- Takes charging current from a dock's sprung contact into a mower.
- Datum: x from the mower's centre line, y rearward from the front screw, z 0 on the screw bosses, in mm.
- Dock: contact at x 93, z about 0.75; it slides along at least 70 mm as the mower drives in.
- Lid: two bosses for 2.9 mm screws at x 63.5, y 0 and 20.
- Cover: side wall at x 75.4 to 77.6, with a slot from y −37.5 to 27.5, its lower edge at z −0.2.
- Plastic bar, moulded round the rail at x 78 to 85.5.
- Camera nose: ahead of y −15, out to x 74.5.
- Ring terminal on the rear screw.
- 21 V, 1.8 A; rain, and wiping at every docking.
- One is needed on each side: 120,000 a year.

The rail is a flat blank, because everything it touches lies in one plane. Its contact edge is 79 mm long, 73 mm of it straight, and stands 7.5 mm clear of the plastic bar.

A tongue 34 mm wide leads inward to the two screws. Ahead of the tongue the plate still reaches into the slot in the cover's wall. The slot's edge lies 0.2 mm below it and supports the front end if the dock presses down.

Brass 1.5 mm thick carries 1.8 A with ease; the thickness is there for stiffness. Nickel plating keeps the sliding contact clean in rain, where bare brass would tarnish.

A flat plate can be turned over, so one shape serves both sides and one die makes all 120,000. Holes and outline are cut in one stroke. The outer corners have a 3 mm radius to lead the contact on, and tumbling removes the burr before plating.

The model, in build123d:

```python
"""Charging rail. x is as in the brief; the front screw is at y = -197, and z = 0 is the middle of the plate's thickness."""

import math
from functools import cache
from build123d import *

SUB = Mode.SUBTRACT
HOOD_X = 77.3
COVER_SCREW_X = 63.5
RAIL_X = 93
RAIL_Y = (-244, -165)
RAIL_T = 1.5
RAIL_TONGUE = (-204, -170)
RAIL_SLOT, RAIL_SCREWS = (-234, RAIL_TONGUE[1]), [(COVER_SCREW_X, -197), (COVER_SCREW_X, -177)]
NOSE_W = 149
MID_CLEAR = 3.2


def slope(degrees):
    return math.tan(math.radians(degrees))


def normals(points):
    return [Vector(a[1] - b[1], b[0] - a[0]).normalized() for a, b in zip(points, points[1:])]


def shifted(points, by, closed=False):
    """A polyline moved to its left, by one distance or by one for each leg."""
    ways = normals([*points, points[0]] if closed else points)
    legs = list(zip(ways, by if isinstance(by, list) else [by] * len(ways)))
    legs = [legs[-1], *legs] if closed else [legs[0], *legs, legs[-1]]
    moves = [(m * a + n * b) / (1 + m.dot(n)) for (m, a), (n, b) in zip(legs, legs[1:])]
    return [(p[0] + v.X, p[1] + v.Y) for p, v in zip(points, moves)]


def outline(corners, z=0, inset=0):
    """A closed wire through anticlockwise corners (x, y, radius), moved inward by inset."""
    points = [Vector(x, y, z) for x, y in shifted(corners, inset, True)]
    ends = []
    for k, p in enumerate(points):
        u, v = (p - points[k - 1]).normalized(), (points[(k + 1) % len(points)] - p).normalized()
        turn = math.atan2(u.cross(v).Z, u.dot(v))
        radius = corners[k][2] if len(corners[k]) > 2 else 0
        radius = radius and max(radius - math.copysign(1, turn) * inset, 0.3)
        reach = radius * abs(math.tan(turn / 2))
        ends.append((p - u * reach, u, p + v * reach, radius))
    edges = []
    for k, (start, way, end, radius) in enumerate(ends):
        edges += [Edge.make_tangent_arc(start, way, end)] if radius else []
        edges.append(Edge.make_line(end, ends[(k + 1) % len(ends)][0]))
    return Wire(edges)


class Prism(BasePartObject):
    """An outline at z0, drawn to z1 and narrowing by the draft."""

    def __init__(self, corners, z0, z1, draft=1, inset=0, mode=Mode.ADD):
        wires = [outline(corners, z0, inset), outline(corners, z1, inset + abs(z1 - z0) * slope(draft))]
        solid = Solid.make_loft(wires, ruled=True) if draft else Solid.extrude(Face(wires[0]), (0, 0, z1 - z0))
        super().__init__(solid, mode=mode)


class Post(BasePartObject):
    """A round post or pin, d across at z0, narrowing toward z1."""

    def __init__(self, d, z0, z1, draft=0.5, mode=Mode.ADD):
        high, foot = abs(z1 - z0), Plane((0, 0, z0), x_dir=(1, 0, 0), z_dir=(0, 0, z1 - z0))
        super().__init__(Solid.make_cone(d / 2, d / 2 - high * slope(draft), high, foot) if draft else Solid.make_cylinder(d / 2, high, foot), mode=mode)


def rail_outline():
    (y0, y1), (t0, t1), edge, rest = RAIL_Y, RAIL_TONGUE, HOOD_X + 3, NOSE_W / 2 + 0.5
    return [(edge, y0, 0.8), (RAIL_X, y0, 3), (RAIL_X, y1, 3), (edge, y1, 0.8), (edge, t1, 0.8), (COVER_SCREW_X - 6, t1, 3), (COVER_SCREW_X - 6, t0, 3),
            (rest, t0, 1.5), (rest, RAIL_SLOT[0], 1.5), (edge, RAIL_SLOT[0], 0.8)]


@cache
def make_charging_rail():
    with BuildPart() as rail:
        Prism(rail_outline(), -RAIL_T / 2, RAIL_T / 2, 0)
        with Locations(*RAIL_SCREWS):
            Post(MID_CLEAR, -RAIL_T, RAIL_T, 0, mode=SUB)
    return rail.part


result = make_charging_rail()
```
